The palm of a small robot's gripper holds the gripper's servo and one end of each of two finger shafts. Take the servo's axis and its flat back as datum. The back has M2 threads 9 mm either side, at 0, 12 and 28.5 toward the elbow. The finger shafts stand 16.5 either side and 20.7 toward the tips, and turn in plain bushes with a 5.5 mm seat; the finger barrels around them are 13 across. A plate that carries the shafts' other ends lies 30 in front of the servo's back. The forearm's plates touch the palm 15.8 either side, with M2 screws 26.5 toward the elbow at 18 in front of the back, and 13.5 toward it at 11 and 25. A further plate of the forearm lies 1.5 behind the servo's back and shares the servo's screws at 12 and 28.5. The servo is 25 wide. A stall loads each bush with up to 90 N. 2,000 a year, for either hand.

Two bush seats in line with those of the opposite plate matter most, so both lie in one flat web and are reamed. The web is 1.5 mm 5052-H32, laser-cut and then bent, and lies against the servo's back. A lobe of 7 mm radius surrounds each seat, and 90 N on 5.5 x 1.5 mm is only 11 MPa.

Two side walls run forward to the opposite plate and close the box round the servo. Their inner faces are 14.3 mm from the middle, 1.8 off the servo. That is room for clinch nuts 1.5 high, which take the forearm's screws. The walls stop 3.7 mm short of the finger barrels.

A third wall, 16 mm wide, closes the end between the barrels, which are 20 apart. It has a slot 10 mm wide. The piece is symmetrical, so one shape serves both hands.

The part in FreeCAD (millimetres):

```python
"""Palm. The origin is on the elbow's axis: the servo's axis lies at z = -67.5 and its flat back at y = -18.
z runs toward the elbow, and y forward from the servo's back."""

import math

import FreeCAD as App
import Part
from FreeCAD import Vector

T = 1.5
R = T  # inside bend radius: one thickness
B = R + T  # from a flange's outside to the start of its bend
RELIEF = 1.5
M2_CLEAR = 2.2
CLINCH_D = 4.2
NUT_H = 1.5
SERVO_WIDTH, SERVO_HALF, SERVO_ACROSS = 25, 15, 9
MID_ROW, FAR_ROW = 12, 28.5
LOW = 4.5
ARM_SPAN = SERVO_HALF + LOW
PALM_X = SERVO_WIDTH / 2 + NUT_H + 0.3 + T
GRIP_S = 67.5  # elbow to the gripper servo's axis
PALM_Y, PALM_FROM, PALM_WALL_TO, PALM_END, LOBE_R = ARM_SPAN - T, 36, 78, 89, 7
GRIP_FACE = 2 * SERVO_HALF - PALM_Y
WALL_SCREWS = [(-7, -54), (7, -54), (0, -41)]
MODULE = 1
FINGER_TEETH = 33
PINION_TEETH = 20
PIVOT_X = MODULE * FINGER_TEETH / 2
PIVOT_S = GRIP_S + math.sqrt((MODULE * (FINGER_TEETH + PINION_TEETH) / 2) ** 2 - PIVOT_X**2)
FRONT_BUSH = (4, 5.5, 9)
PIVOTS = [(PIVOT_X, -PIVOT_S), (-PIVOT_X, -PIVOT_S)]


def front_holes(points, d):
    """Holes through the web, at points in x and z."""
    return [Part.makeCylinder(d / 2, T, Vector(x, -PALM_Y, z), Vector(0, -1, 0)) for x, z in points]


def side_holes(points, d):
    """Holes through the right wall, at points in y and z."""
    return [Part.makeCylinder(d / 2, T, Vector(PALM_X - T, y, z), Vector(1, 0, 0)) for y, z in points]


def bend(a, b, hinge, direction):
    """Bends the web's edge a to b by 90 degrees about the hinge."""
    out = Vector(0, -T, 0)
    return Part.Face(Part.makePolygon([a, b, b + out, a + out, a])).revolve(hinge, direction, 90)


def round_corners(plate, y, radius):
    """Rounds a plate's two corners at y."""
    edges = [e for e in plate.Edges if abs(e.CenterOfMass.y - y) < 1e-5 and abs(e.Length - T) < 1e-5]
    return plate.makeFillet(radius, edges)


def palm_outline(half, start):
    """The palm's plate with a lobe at each finger's pivot."""

    def at(x, z):
        return Vector(x, -PALM_Y, z)

    # where the lobes meet the plate's end
    lobe_x = PIVOT_X - math.sqrt(LOBE_R**2 - (PALM_END - PIVOT_S) ** 2)
    top = LOBE_R - PIVOT_S
    neck = -PALM_WALL_TO - RELIEF
    edges = [
        Part.LineSegment(at(-half, -start), at(half, -start)),
        Part.LineSegment(at(half, -start), at(half, neck)),
        Part.LineSegment(at(half, neck), at(PIVOT_X, top)),
        Part.Arc(at(PIVOT_X, top), at(PIVOT_X + LOBE_R, -PIVOT_S), at(lobe_x, -PALM_END)),
        Part.LineSegment(at(lobe_x, -PALM_END), at(-lobe_x, -PALM_END)),
        Part.Arc(at(-lobe_x, -PALM_END), at(-PIVOT_X - LOBE_R, -PIVOT_S), at(-PIVOT_X, top)),
        Part.LineSegment(at(-PIVOT_X, top), at(-half, neck)),
        Part.LineSegment(at(-half, neck), at(-half, -start)),
    ]
    return Part.Face(Part.Wire([e.toShape() for e in edges]))


def slot(y1, y2, width, z):
    """A slot along y between the centres y1 and y2, through a wall from z to z + T."""
    r = width / 2
    edges = [
        Part.LineSegment(Vector(r, y1, z), Vector(r, y2, z)),
        Part.Arc(Vector(r, y2, z), Vector(0, y2 + r, z), Vector(-r, y2, z)),
        Part.LineSegment(Vector(-r, y2, z), Vector(-r, y1, z)),
        Part.Arc(Vector(-r, y1, z), Vector(0, y1 - r, z), Vector(r, y1, z)),
    ]
    return Part.Face(Part.Wire([e.toShape() for e in edges])).extrude(Vector(0, 0, T))


half, end = PALM_X - B, 8

# Web
web = palm_outline(half, PALM_FROM).extrude(Vector(0, -T, 0))
case_points = [(s * SERVO_ACROSS, row - GRIP_S) for row in (0, MID_ROW, FAR_ROW) for s in (-1, 1)]
web = web.cut(front_holes(PIVOTS, FRONT_BUSH[1]) + front_holes(case_points, M2_CLEAR) + front_holes([(0, -82)], 2.8))

# Side walls
side_bend = bend(
    Vector(half, -PALM_Y, -PALM_WALL_TO),
    Vector(half, -PALM_Y, -PALM_FROM),
    Vector(half, R - PALM_Y, 0),
    Vector(0, 0, 1),
)
wall = Part.makeBox(
    T, GRIP_FACE - (R - PALM_Y), PALM_WALL_TO - PALM_FROM, Vector(PALM_X - T, R - PALM_Y, -PALM_WALL_TO)
)
wall = round_corners(wall, GRIP_FACE, 2)
wall = wall.cut(side_holes(WALL_SCREWS, CLINCH_D) + side_holes([(-8, -68), (5, -69)], 3.2))
sides = [side_bend, wall]
sides += [s.mirror(Vector(0, 0, 0), Vector(1, 0, 0)) for s in sides]

# End wall
end_bend = bend(
    Vector(-end, -PALM_Y, -PALM_END),
    Vector(end, -PALM_Y, -PALM_END),
    Vector(0, R - PALM_Y, -PALM_END),
    Vector(1, 0, 0),
)
end_wall = Part.makeBox(
    2 * end, GRIP_FACE - 0.3 - (R - PALM_Y), T, Vector(-end, R - PALM_Y, -PALM_END - B)
)
end_wall = round_corners(end_wall, GRIP_FACE - 0.3, 5)
end_wall = end_wall.cut(slot(-7, 3.5, 10, -PALM_END - B))

result = web.multiFuse(sides + [end_bend, end_wall]).removeSplitter()
Part.show(result)
```
